Fans on a robot's deck blow cooling air over its power units. The air must not slip back down between the deck and the removable rear cover. This part closes that gap. Datum: the deck's rear edge and the middle plane.

- Deck: steel, edges 264 mm to each side, rear corners of 25 mm radius. Its underside is flat and free near the edge.
- Cover, inside, at that height: 271 mm to each side and 16 mm behind the datum, corners of 21 mm radius. It starts 565 mm ahead of the datum.
- The cover is drawn off to the rear for service, many times.
- Four bolts are screwed up through the deck from below. Their hexagon shanks, 8 mm across flats, start at its underside: 110 and 510 mm ahead, 256 mm to each side. Above it, their M5 studs pass the 5 mm deck and go 7 mm into the cover. The bolts should not drop out when undone.
- The formed cover varies by some tenths of a millimetre.
- Warm air, fan pressure only.
- One per robot, 300 robots a year.

Only something soft can touch a cover that varies and also slides past. The pressure is slight, so a flat rubber sheet is stiff enough to bridge gaps of 7 mm at the sides and 16 mm at the rear. I take 2 mm EPDM, which bears warm air, and cut it on a steel-rule die.

The shape is a U, open to the front. It laps 20 mm under the deck, which leaves a good width to bond, and runs out to the cover's inner face. That makes the sides 27 mm wide and the rear 36 mm. The outer rear corners have the cover's inside radius of 21 mm.

The bolts pass through the lap, so the same part can hold them. A hexagon of 8 mm measures 9.2 mm over its corners, and the holes are 8.6 mm. The rubber grips the corners and lets a spanner turn the bolt.

The sheet alone would not keep a bolt that is undone. The stud must come down 7 mm to leave the cover, but the hexagon is out of a 2 mm sheet after 2 mm, and the bolt would drop. So there is a pad of EPDM under the sheet at each bolt, 20 mm square and 10 mm thick, bonded on and with the same 8.6 mm hole. The rubber is then 12 mm deep and still holds 5 mm of the hexagon when the stud comes free. The pads stay 5 mm clear of the sliding cover. They are cut by water jet, as a die would leave hollow walls in rubber so thick.

CAD program (FreeCAD, mm):

```python
"""Air baffle. Closes the gap between the deck and the rear cover, here called the housing. x runs to the rear, with the deck's rear edge at x = 390; y = 0 is the middle plane, and the sheet's top, at z = 0, lies against the deck's underside."""

import math
import FreeCAD as App
import Part
from FreeCAD import Vector

SIDES = (-1, 1)  # left, right


def tan(angle):
    return math.tan(math.radians(angle))


WALL = 3
COVER_Z = 212
HOUSING_REAR = 416
HOUSING_HALF = 288
HOUSING_FRONT = -175
HOUSING_R = 24
SIDE_DRAFT = 6
REAR_DRAFT = 3
DECK_Z, DECK_T, DECK_HALF, DECK_REAR = 350, 5, 264, 390
LUG_R = 256
HOUSING_LUGS = [(x, s * LUG_R) for x in (-120, 280) for s in SIDES]
BAFFLE_T, BAFFLE_LAP, BAFFLE_HOLE = 2, 20, 8.6  # its holes grip the hexagons of the housing's bolts, so that they stay when undone
BAFFLE_PAD = (20, 10)  # wide and thick: with the sheet, deeper than the 7 mm that a bolt comes down to leave the housing


def holes(shape, places, d):
    """Round holes along z, right through."""
    box = shape.BoundBox
    return shape.cut([Part.makeCylinder(d / 2, box.ZLength + 2, Vector(x, y, box.ZMin - 1)) for x, y in places])


rise = DECK_Z - DECK_T - BAFFLE_T - COVER_Z
rear, half = HOUSING_REAR - WALL - rise * tan(REAR_DRAFT), HOUSING_HALF - WALL - rise * tan(SIDE_DRAFT)
inner_half = DECK_HALF - BAFFLE_LAP

baffle = Part.makeBox(rear - HOUSING_FRONT, 2 * half, BAFFLE_T, Vector(HOUSING_FRONT, -half, -BAFFLE_T))
baffle = baffle.cut(Part.makeBox(DECK_REAR - BAFFLE_LAP - HOUSING_FRONT, 2 * inner_half, BAFFLE_T, Vector(HOUSING_FRONT, -inner_half, -BAFFLE_T)))
corners = [e for e in baffle.Edges if e.CenterOfMass.x > 0 and abs(e.CenterOfMass.z + BAFFLE_T / 2) < 0.01]
baffle = baffle.makeFillet(HOUSING_R - WALL, corners)

wide, thick = BAFFLE_PAD
pads = [Part.makeBox(wide, wide, thick, Vector(x - wide / 2, y - wide / 2, -BAFFLE_T - thick)) for x, y in HOUSING_LUGS]  # pads, bonded under the sheet
baffle = baffle.multiFuse(pads).removeSplitter()
baffle = holes(baffle, HOUSING_LUGS, BAFFLE_HOLE)

result = baffle
Part.show(result)
```
